We need something to hold a flat plastic cover on the front of a prosthetic ankle's housing. 200 a year. It needn't seal, but it gets wet and muddy, and the cover must come off for service.

Heights count from the ankle's axis, widths from the centre line. The cover weighs about 17 g, is 61 mm wide with 6 mm corners, and reaches from −6 to 110. The housing offers these flat faces: a crosspiece from 3 to 17 over the full width, side walls outward from 29.5, and a roof edge from 107 up. Between them lies a box lid. Its four screw heads stand 0.3 mm proud of the housing's face, and reach out to 27.8 and up to 105.4. The cover must not press on them. Nothing should show round the cover's edge.

The cover is light and comes off seldom, so a frame of double-sided foam tape does without screws, and without holes in cover or housing. It is laser cut on its liner, which needs no die.

The foam is 1 mm thick, which lifts the cover 0.7 mm clear of the screw heads. The outline stays 0.3 mm inside the cover's sides and top, so no edge shows.

The hold comes mainly from the bottom band: 13.7 mm high and 60.4 mm wide, all on the crosspiece. The top band is 3.2 mm high, of which 2.7 mm lies on the roof. The side strips are 2.4 mm wide and end just where the screw heads begin. Only 0.7 mm of each strip meets the wall, so they add little grip; they keep the frame in one piece while it is placed.

The model, in CadQuery:

```python
"""Cover tape. Adhesive foam on roof, side walls and crosspiece; it only holds the cover, and seals nothing."""

import cadquery as cq

LEAD_IN = 0.3  # how far the outline stays inside the cover's sides and top, and above the crosspiece's lower edge
DECK = 17
CROSSPIECE_LOW = 3
COVER_W = 61
COVER_H = 116
COVER_Z = 52
COVER_R = 6
TAPE_T, TAPE_W = 1, 2.4
BOX_HIGH = 106.5

top, wide = COVER_Z + COVER_H / 2, COVER_W - 2 * LEAD_IN
opening = (
    cq.Workplane("XY")
    .center(0, (DECK + BOX_HIGH) / 2)
    .rect(wide - 2 * TAPE_W, BOX_HIGH - DECK)
    .extrude(TAPE_T)
    .edges("|Z")
    .fillet(COVER_R / 2)
)
tape = (
    cq.Workplane("XY")
    .center(0, (top + CROSSPIECE_LOW) / 2)
    .rect(wide, top - CROSSPIECE_LOW - 2 * LEAD_IN)
    .extrude(TAPE_T)
    .edges("|Z")
    .fillet(COVER_R)
    .cut(opening)
)

result = tape
```
